A motor shaft turns this part, which presses a flexible ball bearing, and the toothed cup around it, out of round by 0.28 mm at two opposite lobes. z = 0 is the bearing's rear face; z runs forward.

- Motor shaft: 5.005 mm, entering from the rear and ending at z = 9.5, with a 1 mm long tapered tip. A flat, 0.5 mm deep, covers its last 11 mm.
- Flexible bearing: 21 mm bore, 4 mm wide, inner ring 0.7 mm thick. It must not creep along the axis.
- A retaining ring with a 16 mm bore, 1.5 mm thick, goes behind the bearing.
- Ahead, screw heads turn at z = 11. Behind, a seal's face lies at z = −2.5.
- Up to 0.25 N m, about 25 N of thrust, 1,000 rpm, in grease.
- The lobes' height decides the gear's play, so it has to be known within 0.005 mm on each piece. Grinding ovals is beyond the budget.
- 2,000 a year.

The balls run on the bearing's own rings, so the cam needs no hard surface and C45 will do. The hub is turned; oval, rear spigot and bore are then cut in one milling set-up, so that they share an axis. Each cam is measured over its lobes and sorted in 0.005 mm steps, which takes the place of grinding.

The oval is four blended arcs, as long together as a 21.02 mm circle. The bearing's ring is therefore bent but hardly stretched, and sits 0.02 mm tight. A 22.4 mm shoulder stops it in front, and a 16.04 mm spigot behind grips the retaining ring.

The 5.01 mm bore is blind, and its floor meets the shaft's end, which sets the cam's place without a gauge. Its last 0.5 mm stays at 4.8 mm, round the shaft's tapered tip. A 3 mm vent lets air and grease out. Two M3 set screws at z = 7, a right angle apart, lock it, one on the flat. The 13 mm hub gives them 4 mm of thread and ends 0.7 mm short of the screw heads.

The model, in CadQuery:

```python
"""Wave cam. The bearing is held between its shoulder and the retainer. The floor of its bore stops on the motor shaft's end."""

import math
import cadquery as cq

TIGHT = 0.02
EDGE = 0.3
SHAFT_FRONT = 21
ADAPTER_L = 12.5
SPLINE_PROUD = 1.5
WAVE = 0.28
WAVE_BORE = 21
CAM_D = WAVE_BORE + TIGHT
CAM_W, CAM_SUNK, CAM_SHOULDER_D, CAM_SHOULDER_L = 4, 0.5, 22.4, 1
CAM_HUB_D = 13
CAM_BORE = 5.01
CAM_FLOOR = 0.8
CAM_VENT = 3
SET_SCREW_AT = 7
CAM_DRILL, REAM_SHORT = 4.8, 0.5  # the bore's last bit stays as drilled, round the shaft's lead-in
RETAINER_BORE, RETAINER_L, RETAINER_GRIP = 16, 1.5, 0.04
SPLINE_AT = ADAPTER_L - SPLINE_PROUD
CAM_AT = SPLINE_AT + CAM_SUNK
CAM_DEPTH = SHAFT_FRONT - CAM_AT  # the bore's floor stops on the shaft's end
CAM_L = CAM_DEPTH + CAM_FLOOR


def oval_arcs(diameter):
    """The wave as four arcs that blend at 45 degrees and are together as long as the circle: centre offset, end and flank radius."""
    reach = WAVE * (2 + math.sqrt(2))
    return reach, diameter / 2 + WAVE - reach, diameter / 2 - WAVE + reach


def oval(diameter):
    reach, end_r, flank_r = oval_arcs(diameter)
    x, y = reach + end_r / math.sqrt(2), end_r / math.sqrt(2)
    end, flank = reach + end_r, flank_r - reach
    return (
        cq.Workplane("XY")
        .moveTo(x, -y)
        .threePointArc((end, 0), (x, y))
        .threePointArc((0, flank), (-x, y))
        .threePointArc((-end, 0), (-x, -y))
        .threePointArc((0, -flank), (x, -y))
        .close()
    )


cam = oval(CAM_D).extrude(CAM_W).faces("<Z").edges().chamfer(EDGE)
cam = cam.union(cq.Workplane("XY").circle((RETAINER_BORE + RETAINER_GRIP) / 2).extrude(-RETAINER_L))

top = cq.Workplane("XY", origin=(0, 0, CAM_W))
cam = cam.union(top.circle(CAM_SHOULDER_D / 2).extrude(CAM_SHOULDER_L))
cam = cam.union(top.circle(CAM_HUB_D / 2).extrude(CAM_L - CAM_W))

bottom = cq.Workplane("XY", origin=(0, 0, -RETAINER_L))
cam = cam.cut(bottom.circle(CAM_BORE / 2).extrude(RETAINER_L + CAM_DEPTH - REAM_SHORT))
cam = cam.cut(bottom.circle(CAM_DRILL / 2).extrude(RETAINER_L + CAM_DEPTH))

cam = cam.faces("<Z or >Z").edges().chamfer(EDGE)
cam = cam.cut(bottom.circle(CAM_VENT / 2).extrude(RETAINER_L + CAM_L))
for side in ("YZ", "ZX"):
    cam = cam.cut(cq.Workplane(side, origin=(0, 0, SET_SCREW_AT)).circle(3 / 2).extrude(CAM_HUB_D))

result = cam
```
